- Keeps oil that comes through a shaft bearing from running along the shaft to a lip seal.
- Turns with a 30.01 mm journal at up to 2,900 rpm.
- Clamped in a stack by the shaft nut: a 35 mm sleeve ends at z = 0, and the next ring, 40 mm or more across, starts at z = 4 mm.
- The lip seal's open side is at z = −3.5 mm.
- Housing bore: 62 mm up to z = 3.5 mm, 72 mm beyond, with a drain slot below.
- On some shafts a standing bearing ring starts at z = 4 mm, outside 43.4 mm diameter.
- PFPE oil under vacuum, up to about 120 °C.
- 3,200 a year.

At 2,900 rpm a plain disc is enough: at 28 mm radius the oil feels about 260 g and leaves the rim for the housing wall. I make the disc 56 mm across, which leaves 3 mm all round in the 62 mm bore, and 1.5 mm thick.

It sits at the seal's end of the 4 mm space. The remaining 2.5 mm is a hub of 40 mm diameter. That hub carries the clamping force to the next ring, stays inside the standing bearing ring's 43.4 mm, and holds the disc 2.5 mm away from it.

The part is turned from C45 bar. Both end faces are ground parallel, because any wedge in a clamped stack bends the shaft. The bore is 30.1 mm and slides over the journal; the faces locate the ring, not the bore.

The part in build123d (millimetres):

```python
"""Oil thrower."""

from build123d import *

BEARING_BORE = 30
THROWER_AT = 164.5
BEARING_AT = 168.5
THROWER_OD, THROWER_HUB, THROWER_BORE, THROWER_T = 56, 40, BEARING_BORE + 0.1, 1.5


def outline(points, plane=Plane.XY):
    """A closed sketch; a third number rounds that corner."""
    with BuildSketch(plane) as sketch:
        Polygon(*[p[:2] for p in points], align=None)
        for p in points:
            if len(p) > 2:
                fillet(sketch.vertices().sort_by_distance((p[0], p[1], 0))[0], p[2])
    return sketch.sketch


def turned(points, mode=Mode.ADD):
    """Revolves an (r, z) section about z."""
    revolve(outline(points, Plane.XZ), Axis.Z, mode=mode)


r, rim, hub, length = THROWER_BORE / 2, THROWER_OD / 2, THROWER_HUB / 2, BEARING_AT - THROWER_AT
with BuildPart() as thrower:
    turned([(r, 0), (rim, 0), (rim, THROWER_T), (hub, THROWER_T), (hub, length), (r, length)])

result = thrower.part
```
